In a 63 A five-pole socket, four contacts carry phases and neutral from the wires to the plug's pins.  Heights in mm count from the socket's inner floor.
- The plug's 8 mm pin stops at height 3.5.
- The contact's mouth must lie 5 below the earth contact's, which is at 67. A guide of 10.9 bore, from 59.7 to a shoulder at 62.2, centres it.
- Below the floor it stands in a tube of 14.2 bore, 39 long, slotted 7 wide over the lowest 19.5. Above the floor, 18 diameter is free.
- The wire is 16 mm², in a ferrule 6.2 across and 18 long. An electrician must be able to release it.
- A spring band 5 wide, of 10.2 bore, presses the contact onto the pin.
- Current: 63 A for hours, in air up to 75 °C.
- Pull: 275 N over five contacts, 55 N each.
- Yearly need: 16,000.

At 63 A for hours, the thinnest section matters most. It lies at the groove for the spring band, where a 10.2 mm outside, an 8 mm bore and four slits leave about 28 mm²: 63 / 28 = 2.3 A/mm².

The sleeve is turned from C360 brass and nickel plated. It is 99 mm long, and its mouth stands 62 mm above the floor, so earth meets first.

- **Grip:** crossed slits 32 mm long divide the tube into four fingers, which the band closes on the pin. Long fingers bend easily when a pin enters.
- **Bore:** 59.5 mm deep, 1 mm beyond the pin's end.
- **Collar:** 16 mm across, wider than the 14.2 mm tube, so inserting a plug presses it onto the floor. The guide's shoulder takes the 55 N pull.
- **Terminal:** 14 mm across, with a 7 mm bore 22 mm deep. Two M6 set screws, 8 mm apart, clamp the 18 mm ferrule at two places.

The part in build123d (millimetres):

```python
"""Live sleeve 63A."""

from dataclasses import dataclass
from math import cos, radians, sin
from build123d import *

SEAL_SEAT = 1.7
FLANGE_T = 5
CARRIER_SUNK = 0.5
PILOT_WELL = (7, 32)  # room for the 6 mm pilot pin of a 63 A plug (IEC 60309-2)
SHROUD_PLAY = 0.4
INSERT_PLAY = 0.8
COLLAR_T, CONTACT_CHAMFER, SLEEVE_WALL, SLIT_W, SLIT_PINS = 2, 0.5, 1.25, 0.8, 4  # slits are four pin diameters long
REAMER_STOCK, REAMER_ROOM, TAP_PAST = 0.2, 1, 1  # drilled holes run on past reamer and tap
LIVE_SUNK, EARTH_SUNK = 8.5, 3.5  # the earth sleeve meets its pin first
BAND_BACK = 4
BAND_GROOVE = (5.3, 0.15)
LID_T = 2.5
HINGE_OUT = 8.5
HINGE_BACK = 22


@dataclass(frozen=True)
class Contact:
    """Sizes that go with a rated current."""
    amps: int
    pin: float
    length: float
    terminal: float
    collar: float
    bore: float
    tail: float
    screw: int
    screw_l: int
    screws_at: tuple
    section: float

    @property
    def bore_l(self):
        return self.screws_at[-1] + self.screw / 2 + 5

    def pin_d(self, earth):
        return self.pin + 2 * earth


@dataclass(frozen=True)
class Connector:
    """One size of outlet or inlet; shroud, pin circle and key to IEC 60309-2."""
    contact: Contact
    poles: int
    shroud: float
    shroud_in: float
    circle: float
    flange: tuple
    holes: tuple
    screw: int
    barrel: float
    mouth: float
    boss: float
    cutout: float
    post: float = 7
    post_at: float = 0
    turn: float = 26
    pilot_well: bool = False

    @property
    def name(self):
        return f"{self.contact.amps}A {self.poles}P"

    @property
    def angles(self):
        """Earth at six o'clock, then the phases and neutral, clockwise."""
        return [-90 - k * 360 / self.poles for k in range(self.poles)]

    @property
    def pins(self):
        return [polar(self.circle / 2, a) for a in self.angles]

    @property
    def posts(self):
        """Screws that close the connector: one between each two contacts, or one in the middle."""
        return [polar(self.post_at, a + 180) for a in self.angles] if self.post_at else [(0, 0)]

    @property
    def fixings(self):
        return [(i * self.holes[0] / 2, j * self.holes[1] / 2) for i in (-1, 1) for j in (-1, 1)]

    @property
    def hinge(self):
        return self.barrel + HINGE_OUT, self.mouth - HINGE_BACK

    @property
    def face(self):
        return self.mouth - CARRIER_SUNK

    @property
    def screw_seat(self):
        """The carrier's screws lie flush in its face, or in the floor of the pilot pin's well."""
        return self.face - PILOT_WELL[1] * self.pilot_well

    @property
    def groove(self):
        """Inner and outer radius of the groove for the plug's shroud, at its floor."""
        return self.shroud_in / 2 - INSERT_PLAY, self.shroud / 2 + SHROUD_PLAY

    @property
    def plate(self):
        """Underside and top of the shut lid's plate."""
        return self.mouth + SEAL_SEAT, self.mouth + SEAL_SEAT + LID_T


A63 = Contact(63, pin=8, length=67, terminal=14, collar=16, bore=7, tail=32, screw=6, screw_l=6, screws_at=(6, 14), section=16)
CEE63 = Connector(A63, 5, 69.5, 61.5, 36.5, flange=(104, 107), holes=(77, 85), screw=5, barrel=44.5, mouth=75.5, boss=66, cutout=68, post=8, pilot_well=True)
PITCH, TAP_DRILL = {3: 0.5, 4: 0.7, 5: 0.8, 6: 1, 8: 1.25}, {4: 3.3, 5: 4.2, 6: 5, 8: 6.8}


def polar(r, angle):
    return r * cos(radians(angle)), r * sin(radians(angle))


def outline(plane, *points):
    """A closed outline of straight lines on a plane."""
    with BuildSketch(plane) as sketch:
        with BuildLine():
            Polyline(*points, close=True)
        make_face()
    return sketch.sketch


def edges_at(part, axis, value):
    """The edges that lie wholly in one plane across the axis."""
    return [e for e in part.edges() if all(abs((e @ t).dot(axis.direction) - value) < 1e-3 for t in (0, 0.3, 1))]


UP, DOWN = (Align.CENTER, Align.CENTER, Align.MIN), (Align.CENTER, Align.CENTER, Align.MAX)


def sleeve_top(c, earth):
    return c.mouth - (EARTH_SUNK if earth else LIVE_SUNK)


def sleeve_depth(c, earth):
    """The pin of a plug that is pushed home ends a millimetre short of this."""
    return c.contact.length - (c.mouth - sleeve_top(c, earth)) + 1


def terminal_holes(t):
    """The conductor's bore and the tapped holes of a contact; z = 0 is its rear end."""
    with BuildPart() as holes:
        Cylinder(t.bore / 2, t.bore_l, align=UP)
        Cone(t.bore / 2 + CONTACT_CHAMFER, t.bore / 2, CONTACT_CHAMFER, align=UP)
        for d, past in ((t.screw, TAP_PAST), (TAP_DRILL[t.screw], TAP_PAST + 1.5 * PITCH[t.screw])):
            with Locations(*[(-past, 0, z) for z in t.screws_at]):
                Cylinder(d / 2, t.terminal, rotation=(0, 90, 0), align=UP)
    return holes.part


def contact_blank(t, floor, d, tip):
    """Terminal, collar and shank of a contact that stands on the floor and ends at tip; z = 0 is its rear end."""
    seat, r = t.tail + floor, t.terminal / 2
    with BuildPart() as part:
        revolve(outline(Plane.XZ, (0, 0), (r, 0), (r, seat), (t.collar / 2, seat), (t.collar / 2, seat + COLLAR_T), (d / 2, seat + COLLAR_T),
                        (d / 2, t.tail + tip), (0, t.tail + tip)), Axis.Z)
        chamfer(edges_at(part, Axis.Z, 0), CONTACT_CHAMFER)
        add(terminal_holes(t), mode=Mode.SUBTRACT)
    return part.part


def band_seat(pin):
    """Radius of the groove in which a sleeve's spring lies."""
    return pin / 2 + SLEEVE_WALL - BAND_GROOVE[1]


def washer(bore, outside, thick):
    with BuildPart() as part:
        with BuildSketch():
            Circle(outside / 2)
            Circle(bore / 2, mode=Mode.SUBTRACT)
        extrude(amount=thick)
    return part.part


c = CEE63
earth = False

t, pin = c.contact, c.contact.pin_d(earth)
top, deep = t.tail + sleeve_top(c, earth), sleeve_depth(c, earth)
with BuildPart() as part:
    add(contact_blank(t, FLANGE_T, pin + 2 * SLEEVE_WALL, sleeve_top(c, earth)))
    with Locations((0, 0, top - BAND_BACK - BAND_GROOVE[0])):
        add(washer(2 * band_seat(pin), t.collar, BAND_GROOVE[0]), mode=Mode.SUBTRACT)
    with Locations((0, 0, top)):
        CounterSinkHole(pin / 2, pin / 2 + CONTACT_CHAMFER, deep, 90)
        Hole((pin - REAMER_STOCK) / 2, deep + REAMER_ROOM)
        with PolarLocations(0, 2, angular_range=180):
            Box(SLIT_W, t.collar, SLIT_PINS * t.pin, align=DOWN, mode=Mode.SUBTRACT)

result = part.part
```
